A shock absorber's upper eye has to swing freely while the screw through it is clamped hard by a hand knob. This part makes that possible. Datum: end face of the spacer beside the eye, z toward the screw's head.

- Screw: M3, with a 5.6 mm head that bears at z 4.7.
- Spacer: PA12, 7.4 mm outside with its edge rounded by 0.4 mm, 3.05 mm bore. It can bear 12 MPa for good.
- Eye: PA12, 3.6 mm thick, with a 4.85 mm hole, centred at z 2.75.
- Clamp force: about 330 N, from 0.2 N m at the knob.
- Side load from the eye: 17 N, swinging a few degrees.
- Pupils loosen and reset the clamp often.
- 80 a year.

The clamp force must bypass the eye, so the bush is longer than the eye is thick. With a length of 4.7 mm, including a 0.8 mm flange, it leaves 0.15 mm on each side of the eye.

The barrel is 4.5 mm outside with a 3.1 mm bore, an area of 8.4 mm². At 330 N that is 40 MPa, which nylon would creep under and 303 stainless hardly notices. Turning gives the eye a smooth, round pivot.

The flange protects the spacer. Pressed on by the bare barrel, the nylon would see the same 40 MPa. A 7 mm flange spreads the force over the spacer's whole flat end, 27 mm², and brings it down to 12.4 MPa. That is slightly over the limit, and every resetting of the clamp brings the full force back. Before the parts are made, the spacer's edge must therefore be rounded by only 0.3 mm: its flat end, 6.8 mm across, then offers the flange 28.8 mm² and sees 11.5 MPa.

The other end has no flange, because the eye must slide on from there. The screw's head, wider than the eye's hole, then keeps it in place. A 0.2 mm chamfer leads the eye on.

CAD program (CadQuery, mm):

```python
"""Shock bush. The shock's top pivot; it carries the knob's clamp force through the eye."""

import cadquery as cq

BUSH_D, BUSH_L, BUSH_FLANGE, BUSH_BORE = 4.5, 4.7, (7, 0.8), 3.1

result = (
    cq.Workplane("XY")
    .circle(BUSH_D / 2)
    .extrude(BUSH_L)
    .faces(">Z")
    .chamfer(0.2)
    .union(cq.Workplane("XY").circle(BUSH_FLANGE[0] / 2).extrude(BUSH_FLANGE[1]))
    .cut(cq.Workplane("XY").circle(BUSH_BORE / 2).extrude(BUSH_L))
)
```
